Our wearers often have weak or numb fingers, and they must find and lift the glove's wrist tab by touch. Add something to the tab's upper face that helps them.

The tab is leather, 50 x 22 mm with 10 mm corner radii and 1.5 mm thick. It is bent to the back of the wrist, which falls 4 to 5 mm over 20 mm to each side of its middle. Hook tape is sewn under it, so the tab must stay flexible enough to peel from one end. Sleeves brush over it, and nothing may catch them. The only load is a fingertip pulling at the edge. Nothing above the tab limits the height. The yearly need is 20.

A fingertip finds an edge more easily than a flat face, so I raise the border of the tab. The rim is a closed band of leather, 3 mm wide and 1 mm high, that follows the whole outline. It can be felt from any side, whichever way the hand arrives.

A full second layer would give the same edge but would stiffen the tab and make it harder to peel. The narrow band leaves the middle, 16 mm of the 22 mm width, at its single thickness.

The outer edge is drawn to the tab's 50 x 22 mm and 10 mm corners, measured straight across the bend. The bent tab's upper face is a little longer, so the band stops about 1 mm inside its edge at each end, and there is no outward step to catch a sleeve. The band is cut flat by laser, with an outline about 53 mm long, curved with the tab and sewn to it.

The seam sets the band's width: a needle hole of about 1 mm along its middle leaves 1 mm of leather on each side. A band 1.5 mm wide would leave only 0.25 mm, which a fingertip's pull can tear out.

CAD program (build123d, mm):

```python
"""Tab rim, drawn in its place on the worn glove. The origin lies 4 mm over the skin in the middle of the hand's back; the fingers point to -y, the thumb lies at +x, and +z is up from the back."""

import functools
import math
from build123d import *

HAND = [
    (-108, -58, 69, 6, (-47, -41, -68), (-14, -26, -51), (16, -25, -50), (53, -27, -50)),
    (-90, -56, 62, 6, (-45, -33, -60), (-16, -19, -46), (13, -18, -44), (47, -20, -45)),
    (-74, -54, 57, 6, (-43, -26, -53), (-18, -13, -42), (11, -11, -40), (42, -14, -41)),
    (-58, -52, 51, 5, (-42, -20, -47), (-20, -8, -38), (9, -6, -36), (36, -9, -37)),
    (-42, -50, 47, 2, (-38, -15, -41), (-19, -5, -33), (6, -3, -32), (31, -5, -34)),
    (-22, -49, 44, 0, (-35, -6, -39), (-19, -4, -36), (3, -4, -36), (26, -4, -38)),
    (0, -50, 45, 0, (-35, -6, -41), (-19, -4, -43), (1, -4, -46), (24, -4, -53)),
    (22, -47, 41, 0, (-32, -7, -43), (-19, -4, -45), (0, -4, -48), (20, -4, -52)),
    (42, -42, 29, 0, (-26, -5, -41), (-15, -1, -45), (-4, 0, -46), (12, -3, -43)),
    (54, -42, 24, 0, (-28, -2, -38), (-17, 2, -42), (-7, 3, -43), (8, 0, -40)),
    (70, -46, 20, 0, (-32, 1, -35), (-21, 5, -39), (-11, 6, -40), (4, 3, -37)),
    (86, -50, 16, 0, (-36, 4, -32), (-25, 8, -36), (-15, 9, -37), (0, 6, -34)),
]
FULLNESS = 2.4  # of the hand's edges; 2 is an ellipse
PALM_GROOVE = 0.8  # of the groove on the back
CLOTH = 1  # back, palm and thumb stall
LEATHER = 1
STOUT_LEATHER = 1.5
HEM_WIDTH = 3
HOOK_TAPE = 1
TAB_UNDER = CLOTH + 2 * HOOK_TAPE
TAB_TOP = TAB_UNDER + STOUT_LEATHER
DROOP = 15
PATTERN = Plane.XY.rotated((DROOP, 0, 0))
FAR = 100  # past the glove
WRIST_BOW = ((-7, 59), 9, 20)  # the tab's curve is fitted at this place on the pattern, at this heading in degrees from -y toward +x, and so far to each side
TAB_SIZE, TAB_CORNER, TAB_RIM = (50, 22), 10, 3  # the tab lies square to the wrist, about the place of its bow; the rim is wide enough for its seam


def through(xs, ys, x):
    """The value at x of a curve through the points that never overshoots them, and runs on straight at its ends."""
    rates = [(b - a) / (q - p) for p, q, a, b in zip(xs, xs[1:], ys, ys[1:])]
    slopes = [rates[0], *(2 * p * q / (p + q) if p * q > 0 else 0 for p, q in zip(rates, rates[1:])), rates[-1]]
    if not xs[0] < x < xs[-1]:
        end = 0 if x <= xs[0] else -1
        return ys[end] + slopes[end] * (x - xs[end])
    k = max(i for i, p in enumerate(xs) if p <= x)
    step = xs[k + 1] - xs[k]
    t = (x - xs[k]) / step
    return (1 + 2 * t) * (1 - t) ** 2 * ys[k] + t * (1 - t) ** 2 * step * slopes[k] + t * t * (3 - 2 * t) * ys[k + 1] + t * t * (t - 1) * step * slopes[k + 1]


@functools.cache
def hand_row(y):
    columns = zip(*[(*row[1:4], *row[4], *row[5], *row[6], *row[7]) for row in HAND])
    left, right, groove, *digits = (through([row[0] for row in HAND], column, y) for column in columns)
    return left, right, groove, digits[0::3], digits[1::3], digits[2::3]


def skin(x, y, side=1):
    """The point of the hand's back (side 1) or palm (side -1) at x, y."""
    left, right, groove, xs, backs, palms = hand_row(y)
    back, palm = through(xs, backs, x), through(xs, palms, x)
    out = min(max((xs[0] - x) / (xs[0] - left), (x - xs[-1]) / (right - xs[-1]), 0), 1)
    dip = sum(math.sin(math.pi * (x - a) / (b - a)) ** 2 for a, b in zip(xs, xs[1:]) if a < x < b)
    half = (back - palm) / 2 * (1 - out**FULLNESS) ** (1 / FULLNESS) - groove * dip * (0.4 + 0.6 * dip) * (1 if side > 0 else PALM_GROOVE)
    return Vector(x, y, (back + palm) / 2 + side * half)


def outward(x, y, side=1):
    return (skin(x + 0.5, y, side) - skin(x - 0.5, y, side)).cross(skin(x, y + 0.5, side) - skin(x, y - 0.5, side)).normalized() * side


def over(x, y, height, side=1):
    return skin(x, y, side) + outward(x, y, side) * height


def under_pattern(at, height, side=1):
    """The point, so high over the skin, that a point of the pattern falls on."""
    place = Vector(at.X, at.Y)
    for _ in range(12):
        place += (at - PATTERN.to_local_coords(over(place.X, place.Y, height, side))) * 0.8
    return over(place.X, place.Y, height, side)


@functools.cache
def bow(at, heading, reach, side=1):
    """The cylinder that fits the glove's back (side 1) or palm round a point of the pattern: its frame, with z along the axis and x toward that point, and its radius."""
    left, top, right = (under_pattern(Vector(at) + ahead(heading + 90) * (k * reach), CLOTH, side) for k in (-1, 0, 1))
    axis = (under_pattern(Vector(at) + ahead(heading) * HEM_WIDTH, CLOTH, side) - under_pattern(Vector(at) - ahead(heading) * HEM_WIDTH, CLOTH, side)).normalized()
    arc = Edge.make_three_point_arc(*(point - axis * (point - top).dot(axis) for point in (left, top, right)))
    return Plane(origin=arc.arc_center, x_dir=top - arc.arc_center, z_dir=axis), arc.radius


def ahead(heading):
    return Vector(0, -1).rotate(Axis.Z, heading)


def patch_pattern(at, size, corner=3, rim=0, turn=0):
    with BuildSketch() as sketch:
        with Locations(at):
            RectangleRounded(*size, corner, rotation=turn)
            if rim:
                RectangleRounded(size[0] - 2 * rim, size[1] - 2 * rim, corner - rim, rotation=turn, mode=Mode.SUBTRACT)
    return sketch.sketch


def tab_pattern(rim=0):
    at, heading, _ = WRIST_BOW
    return patch_pattern(at, TAB_SIZE, TAB_CORNER, rim, heading)


def lying(fit, level, pattern):
    """Where a pattern falls on a bow."""
    frame, radius = bow(*fit)
    arc = Edge.make_circle(radius + level - CLOTH, frame.offset(-FAR / 2), -80, 80)
    return (Face.extrude(arc, frame.z_dir * FAR) & Solid.extrude(PATTERN.offset(-FAR) * pattern.face(), PATTERN.z_dir * (2 * FAR))).face()


fit = WRIST_BOW
under = TAB_TOP
top = TAB_TOP + LEATHER
pattern = tab_pattern(TAB_RIM)

with BuildPart() as part:
    thicken(lying(fit, under, pattern), top - under, normal_override=bow(*fit)[0].x_dir)

result = part.part
```
